- Job: keeps a chain sprocket at its distance from the wheel bearing on a rover's axle, and passes the shaft nut's clamping force from one to the other.
- Datum: the bearing's inner face. The sprocket's hub face, 56 mm across, lies 8.5 mm from it.
- The axle between them is 34.4 mm across, and the spacer slides on from the sprocket's end.
- The bearing is a 6207. Its inner ring is 35 mm in the bore and 47 mm outside; the outer ring stands still and must not be touched.
- Load: up to 20 kN of steady axial clamping. It turns with the axle; torque goes through the sprocket's own seat.
- Surroundings: chain grease inside a closed case.
- 20 a year.

The spacer has to carry clamping force into the inner ring alone. I make it a plain ring, 8.5 mm long, turned from S355 tube and zinc plated.

- The 44 mm outside stays 1.5 mm inside the edge of the 47 mm inner ring all round, so it can't rub on the outer ring.
- The 34.6 mm bore slides over the 34.4 mm axle with 0.2 mm to spare. It needn't centre anything.
- Between its chamfers each face has π/4 × (43² − 35.6²) = 457 mm², so 20 kN gives 44 MPa against the sprocket. The bearing's bore edge is rounded by up to 2 mm, so at that end the contact may run only from 39 to 43 mm across: π/4 × (43² − 39²) = 258 mm², and 78 MPa. Plain structural steel is ample.
- Both faces are turned, because any error in their parallelism would tilt the sprocket. The edges have 0.5 mm chamfers, so no burr keeps the faces apart.

CAD program (CadQuery, mm):

```python
"""Sprocket spacer. Its sprocket end stands on z = 0; the bearing's inner face is at z = 8.5.
BEARING_AT and SPROCKET_AT count along the axle from the outer face of the case's cover."""

import cadquery as cq

BEARING_AT = (-9, 109)
SEAT_D = 34.4
SPROCKET_AT = -34
SPROCKET_LONG = 33
SPROCKET_OUT = SPROCKET_AT + SPROCKET_LONG / 2

inside = SEAT_D + 0.2
outside = 44
long = BEARING_AT[0] - SPROCKET_OUT
edge = 0.5

result = (
    cq.Workplane("XY")
    .circle(outside / 2)
    .circle(inside / 2)
    .extrude(long)
    .edges("%CIRCLE")
    .chamfer(edge)
)
```
